Four wires of 1.6 mm, with their crimps, must pass dry from an underwater vehicle's hull into a thruster pod across a gap open to the sea. Hull and pod, both anodised aluminium, have 12 mm bores that face each other on one axis. Their floors are 25 mm apart; the hull's bore is 7 mm deep and the pod's 5.5 mm, each with a 1 mm lead-in. From the floors, 10 mm holes run on, 4 mm through the hull's wall and 1 mm through the pod's. The two are bolted together along this axis against a separate boss, which must take the clamping. Outside pressure is 1.5 MPa. Each vehicle has two such crossings, so 500 are needed a year.

A turned acetal tube suits this: it can't corrode between two pieces of aluminium, and its smooth bore is kind to wires. The body is 24.8 mm long. That leaves 0.2 mm between the floors, so the bolts clamp the boss and never the tube.

The body is 11.95 mm across, with an O-ring groove near each end. A groove floor of 9.6 mm leaves 1.2 mm for a 1.5 mm cord, a squeeze of 20%. The grooves start 1.2 mm from the ends, which keeps both rings deep in their bores and clear of the lead-ins.

The 7 mm bore passes the crimps. Under a groove the wall is 1.3 mm, and the pressure stresses it to 2 × 1.5 × 4.8² / (4.8² − 3.5²) = 6.4 MPa, which is little for acetal.

Noses of 9.8 mm, 4.5 mm long at the hull and 1.8 mm at the pod, line the two holes right through, so no wire rubs on a metal edge.

CAD program (CadQuery, mm):

```python
"""Wire nipple."""

import cadquery as cq

POD_X = 91
HULL_D = 100
PORT_DEPTH = 7
POD_SEAT = 23
NIPPLE_D, NIPPLE_BORE, NIPPLE_GROOVE = 11.95, 7, (9.6, 1.2, 3.3)
NOSE_D = 9.8
NOSE_L = (4.5, 1.8)
NIPPLE_X = HULL_D / 2 - PORT_DEPTH + 0.1
NIPPLE_L = POD_X - POD_SEAT - 0.1 - NIPPLE_X


def chamfered(d, length, edge=0.3):
    return cq.Workplane("XY").circle(d / 2).extrude(length).edges("%CIRCLE").chamfer(edge)


def groove(d, z0, z1, outer=40):
    return cq.Workplane("XY", origin=(0, 0, z0)).circle(outer).circle(d / 2).extrude(z1 - z0)


def rod(d, z0, z1):
    return cq.Workplane("XY", origin=(0, 0, z0)).circle(d / 2).extrude(z1 - z0)


NIPPLE_GROOVES = [NIPPLE_GROOVE, (NIPPLE_GROOVE[0], NIPPLE_L - NIPPLE_GROOVE[2], NIPPLE_L - NIPPLE_GROOVE[1])]
NIPPLE_ENDS = (-NOSE_L[0], NIPPLE_L + NOSE_L[1])

nipple = (
    chamfered(NIPPLE_D, NIPPLE_L)
    .union(rod(NOSE_D, *NIPPLE_ENDS))
    .cut(rod(NIPPLE_BORE, *NIPPLE_ENDS))
)
for each in NIPPLE_GROOVES:
    nipple = nipple.cut(groove(*each))

result = nipple
```
